- Open water tank of a 3 kW food steamer; filled by hand, drained and wiped daily.
- Datum: centre of the deck's top face; x to the right, y to the back.
- Deck opening: 502.4 × 342.4 mm, corners 66.2; the tank welds in flush.
- Heater: 8 mm sheath with its axis 92 mm below the datum, reaching x −189 to 184 and y ±94. Its M14 bushes pass through the floor at x −185, y ±90, and need the floor about 28.5 mm below the sheath's axis.
- Two M10 capillary glands through the floor at x −60, y ±18.
- Drain pipe, 16 mm outside, upright at x 160, y 0; its top end is 132 mm down. A loose strainer disc, 42 mm across, lies above it.
- One filling boils from 20 °C within 25 minutes and then lasts 45, with the sheath covered. The cook needs a fill mark.
- Salty boiling water.
- Yearly need: 2,000.

Boiling salty water and a daily wipe call for a bowl without seams, so the tank is drawn from 1 mm 316L, then pierced and polished. Hot salt pits the cheaper 304 and can crack it where drawing has left stress, and a leak would drip on the heater's terminals. 316L, the usual grade for pasta cookers, resists salt much better but isn't immune, so the daily draining and wipe still count. The drain pipe holds the same water, and its designer is asked for 316L too. Inside, the tank is 470 × 310 mm with 50 mm corners, and 120 mm deep at the floor's edge.

A step in the wall 70 mm up marks the filling, about 10 litres. At 3 kW that takes 19 minutes to boil before losses. Of it, 38 mm lies over the sheath, some 5.4 litres, which lasts about 65 minutes at 4.8 kg of steam an hour. The 50 mm above contains the bubbling. The step widens the bowl upward, so it still leaves the tool.

The floor falls 6 mm towards a 45 mm sump, whose ledge carries the strainer above the pipe's 16.3 mm hole. A 13 mm flange forms the rim and leaves 0.2 mm all round for the butt weld.

The part in CadQuery (millimetres):

```python
"""Tank, drawn from 1 mm 316L. The origin is on the ground, 325 mm straight below the datum on the deck's top face; z is up."""

import math
import cadquery as cq

deck_z = 325
tank_w, tank_d, tank_r, tank_t, floor_z, floor_r, lip_r = 470, 310, 50, 1, 205, 15, 6
level_h, level_step = 70, 3  # a step in the wall marks 10 litres
tank_flange = 16
dish_inset, dish_end, fall = 17, 56, 6  # the floor falls from all sides to the sump, 1 degree along its length
sump_d, sump_ledge, sump_depth = 45, 2.5, 6
heater_pitch = 60
bush_x = -185
gland_x = -60
gland_pitch = 36
bushes = [(bush_x, s * 1.5 * heater_pitch) for s in (-1, 1)]
glands = [(gland_x, s * gland_pitch / 2) for s in (-1, 1)]
bush_thread = 14
gland_thread = 10
tap_x = 160
pipe_hole = 16.3


def strip(workplane, points, radii, t):
    """Section of sheet along a centre line with rounded corners."""
    points = [cq.Vector(*p) for p in points]
    ways = [(b - a).normalized() for a, b in zip(points, points[1:])]
    normals = [cq.Vector(-way.y, way.x) for way in ways]
    stations = [(points[0], normals[0])]
    for i, radius in enumerate(radii):
        corner = points[i + 1]
        run = radius * math.tan(ways[i].getAngle(ways[i + 1]) / 2)
        stations.append((corner - ways[i] * run, normals[i]))
        stations.append((corner + ways[i + 1] * run, normals[i + 1]))
    stations.append((points[-1], normals[-1]))

    left = [p + n * (t / 2) for p, n in stations]
    right = [p - n * (t / 2) for p, n in reversed(stations)]
    section = workplane.moveTo(right[-1].x, right[-1].y)
    for side in (left, right):
        for i, p in enumerate(side):
            if i > 0 and i % 2 == 0:  # the end of a bend
                section = section.tangentArcPoint((p.x, p.y), relative=False)
            else:
                section = section.lineTo(p.x, p.y)
    return section.close()


def rounded_rect(w, d, r, origin=(0, 0, 0)):
    """A rounded rectangle, from the low end of its right side."""
    return (
        cq.Workplane("XY", origin=origin)
        .moveTo(w / 2, r - d / 2)
        .vLine(d - 2 * r)
        .tangentArcPoint((-r, r))
        .hLine(2 * r - w)
        .tangentArcPoint((-r, -r))
        .vLine(2 * r - d)
        .tangentArcPoint((r, -r))
        .hLine(w - 2 * r)
        .tangentArcPoint((r, r))
        .close()
    )


dish_w, dish_d = tank_w - 2 * dish_inset, tank_d - 2 * dish_inset


def tank_shell(flange):
    """A plain drawn bowl with a level step, a dished floor and a sump."""
    t, low, level, top, r = tank_t, floor_z - tank_t / 2, floor_z + level_h, deck_z - tank_t / 2, sump_d / 2
    inset = -dish_inset - 3

    bowl = strip(
        cq.Workplane("XZ", origin=(tank_w / 2, tank_r - tank_d / 2, 0)),
        [
            (inset, low),
            (t / 2, low),
            (t / 2, level),
            (t / 2 + level_step, level + 2 * level_step),
            (t / 2 + level_step, top),
            (flange, top),
        ],
        [floor_r, lip_r, lip_r, lip_r],
        t,
    ).sweep(rounded_rect(tank_w, tank_d, tank_r))
    floor = rounded_rect(
        tank_w + 2 * inset, tank_d + 2 * inset, tank_r + inset, (0, 0, floor_z - t)
    ).extrude(t)

    dish = cq.Workplane(
        obj=cq.Solid.makeLoft(
            [
                rounded_rect(dish_w, dish_d, tank_r - dish_inset, (0, 0, floor_z)).val(),
                rounded_rect(dish_end, dish_end, r + 4, (tap_x, 0, floor_z - fall)).val(),
            ],
            True,
        )
    )

    well = (
        strip(
            cq.Workplane("XZ"),
            [
                (r + 4, 0),
                (r + 1.5, 0),
                (r, -sump_ledge),
                (r - 5, -sump_ledge),
                (r - 10, -sump_depth),
                (0, -sump_depth),
            ],
            [1.5 * t] * 4,
            t,
        )
        .revolve(360, (0, 0, 0), (0, 1, 0))
        .translate((tap_x, 0, low - fall))
    )
    well_hole = cq.Workplane("XY", origin=(tap_x, 0, floor_z - fall - t)).circle(r + 4).extrude(t)

    return (
        bowl.union(floor)
        .union(dish.translate((0, 0, -t)))
        .cut(dish)
        .cut(well_hole)
        .union(well)
    )


tank = tank_shell(tank_flange)
for places, d in [(bushes, bush_thread + 0.4), (glands, gland_thread + 0.4), ([(tap_x, 0)], pipe_hole)]:
    tank = tank.cut(cq.Workplane("XY").pushPoints(places).circle(d / 2).extrude(deck_z))

result = tank
```
